Top and bottom members of a drop-down tailgate, 200 a year in all, are the same piece. The gate's frame is 781.6 mm long and 217 mm high outside, with 25 mm square steel tube as its end uprights, a rib of that tube at the middle and a sheet skin over its outer face. Latches near the ends of the frame hold the top; two hinges, 200 mm either side of the middle, are welded to the bottom. A load leaning on the shut gate on a slope puts 380 N on each member, spread along it, and the frame stands in the rain.

Matching the uprights keeps all the frame's faces flush for the skin, so I take 25 x 25 mm tube in S235 with a 1.5 mm wall. Treated as a beam between the uprights, it bends by 380 N x 757 mm / 8 = 36 N m. On a modulus of about 975 mm³ that is 37 MPa, which leaves plenty for knocks.

Both ends are mitred at 45 degrees. The long side is 781.6 mm and the short side 731.6 mm. The mitres close the tubes at the corners, so the frame needs no end plugs.

There are no holes, because rib, skin and hinges are all welded on. One sawn length therefore serves at top and bottom.

The model, in build123d:

```python
"""Gate rail."""

import math
from build123d import *

BED_W = 840
TUBE, WALL_GAP = 25, 3
TUBE_WALL = 1.5
SKIN_T = 1.2
GATE_L = BED_W - 2 * (SKIN_T + TUBE + WALL_GAP)


def polar(radius, degrees):
    return (radius * math.cos(math.radians(degrees)), radius * math.sin(math.radians(degrees)))


def tube_radius(wall):
    return max(2 * wall, 3)


def tube(w, h, wall, start, end, mitres=(0, 0)):
    """Rectangular tube along x, w along y. A mitre leans its end by that angle toward +x at +y."""
    with BuildSketch(Plane.YZ.offset(start - 2 * w)) as section:
        RectangleRounded(w, h, tube_radius(wall))
        RectangleRounded(w - 2 * wall, h - 2 * wall, tube_radius(wall) - wall, mode=Mode.SUBTRACT)
    extrude(section.sketch, amount=end - start + 4 * w)
    split(bisect_by=Plane((start, 0, 0), z_dir=polar(1, -mitres[0])), keep=Keep.TOP)
    split(bisect_by=Plane((end, 0, 0), z_dir=polar(1, -mitres[1])), keep=Keep.BOTTOM)


def frame_member(outside, size=TUBE):
    """One side of a mitred frame; +y is the frame's outside."""
    tube(size, size, TUBE_WALL, (size - outside) / 2, (outside - size) / 2, (-45, 45))


with BuildPart() as rail:
    frame_member(GATE_L)

result = rail.part
```
